- Lifting point on the outside of a pool vehicle's side plate. A strap up to 50 mm wide and 4 mm thick must pass behind it.
- It bears on a flat plastic rail 10 mm thick. Two M5 button-head screws, 84 mm apart on a level line, go through to nuts behind the rail.
- The rail reaches 14 mm above the screw line and 17 mm below it.
- It may stand out 20 mm from the rail. Screw heads must not catch on hands or gate posts.
- Worst load is 150 N, when two grips carry the whole 30 kg.
- Needed: four a year, for one vehicle.

A plain bridge does this: a block 104 × 20 × 14 mm with a relief 64 mm long and 6 mm deep across its back. That leaves 14 mm of spare length for a 50 mm strap and 2 mm of spare depth.

The bridge over the relief is 8 mm thick. Pulled straight out by 150 N, it hangs on the screws, 84 mm apart, and sees 150 × 84 / 4 = 3,150 N mm on a section modulus of 213 mm³, or 15 MPa. Acetal bears several times that, takes up little water and mills cleanly from bar in two set-ups.

The feet are 20 mm long each, which puts solid material round the screws. Counterbores 10.5 mm wide and 6 mm deep sink the button heads more than 3 mm below the face.

The part in CadQuery (millimetres):

```python
"""Grip."""

import cadquery as cq

SIDES = (-1, 1)  # the grip's two ends, along X
CLEAR = {3: 3.4, 4: 4.5, 5: 5.5, 10: 10.2}
GRIP_L, GRIP_W, GRIP_T, GRIP_R, GRIP_PITCH = 104, 20, 14, 2, 84
GRIP_RELIEF, GRIP_RELIEF_DEEP = 64, 6  # takes a lifting strap
GRIP_BORE, GRIP_BORE_DEEP = 10.5, 6

GRIP_HOLES = [(s * GRIP_PITCH / 2, 0) for s in SIDES]

relief = cq.Workplane("XY").box(
    GRIP_RELIEF, GRIP_W, GRIP_RELIEF_DEEP, centered=(True, True, False)
)

grip = (
    cq.Workplane("XY")
    .box(GRIP_L, GRIP_W, GRIP_T, centered=(True, True, False))
    .edges("|Z")
    .fillet(GRIP_R)
    .cut(relief)
    .faces(">Z")
    .workplane(origin=(0, 0, GRIP_T))
    .pushPoints(GRIP_HOLES)
    .cboreHole(CLEAR[5], GRIP_BORE, GRIP_BORE_DEEP)
)

result = grip
```
